A floor-cleaning robot carries a 28 kg battery on its steel chassis plate. The battery slides in from the rear, and something must end its travel at the front.

- Battery: 300 mm wide, 235 mm high, with a flat front face and a square lower edge. Take that edge as the datum.
- The stop stands on the chassis plate, a 6.35 mm welded and painted steel part.
- An opening for cables begins 12 mm ahead of the datum; keep out of it.
- Load: 150 N forward when the robot brakes hard on dry floor.
- Drips of water and detergent can reach it.
- 1,500 a year.

The stop only has to catch the battery's lower edge, so a low upright strip is enough. I cut it by laser from 4.76 mm S235, the same steel as the chassis, so it can be welded there and painted with it. It needs no bend and no tool.

It is 280 mm long, 10 mm short of the battery at each end, so the battery meets it squarely. It is 20 mm high. With all 150 N at its top edge, the foot sees 150 × 20 / 1,057 = 3 MPa. Thickness is therefore a matter of welding, not strength.

Standing against the battery, it leaves 7 mm to the cable opening for a weld bead. The two upper corners are rounded to 5 mm.

CAD program (build123d, mm):

```python
"""Battery stop, drawn lying flat: x runs across the robot from its middle, y is the height above the floor.

The battery's lower front edge, the datum, is the line y = BASE_TOP, z = PLATE; forward is -z.
"""

from math import hypot
from build123d import *

PLATE = 4.76
BASE_TOP = 210  # top of the chassis plate


def outline(corners):
    """A face through corners (x, y) or (x, y, radius)."""
    if sum(a[0] * b[1] - a[1] * b[0] for a, b in zip(corners, [*corners[1:], corners[0]])) < 0:
        corners = corners[::-1]
    with BuildSketch() as sketch:
        Polygon(*[c[:2] for c in corners], align=None)
        for radius in dict.fromkeys(c[2] for c in corners if len(c) > 2):
            vertices = sketch.vertices()
            fillet([min(vertices, key=lambda v: hypot(v.X - x, v.Y - y)) for x, y, *r in corners if r == [radius]], radius)
    return sketch.sketch


def symmetric(half):
    """A face from the corners of its right half."""
    return outline([*half, *[(-c[0], *c[1:]) for c in half[::-1]]])


def plate(face, z, thickness, *holes):
    """A flat piece with rows of holes (diameter, points)."""
    with BuildPart() as flat:
        with BuildSketch(Plane.XY.offset(z)):
            add(face)
            for d, points in holes:
                with Locations(*points):
                    Circle(d / 2, mode=Mode.SUBTRACT)
        extrude(amount=thickness)
    return flat.part


result = plate(symmetric([(140, BASE_TOP), (140, BASE_TOP + 20, 5)]), 0, PLATE)
```
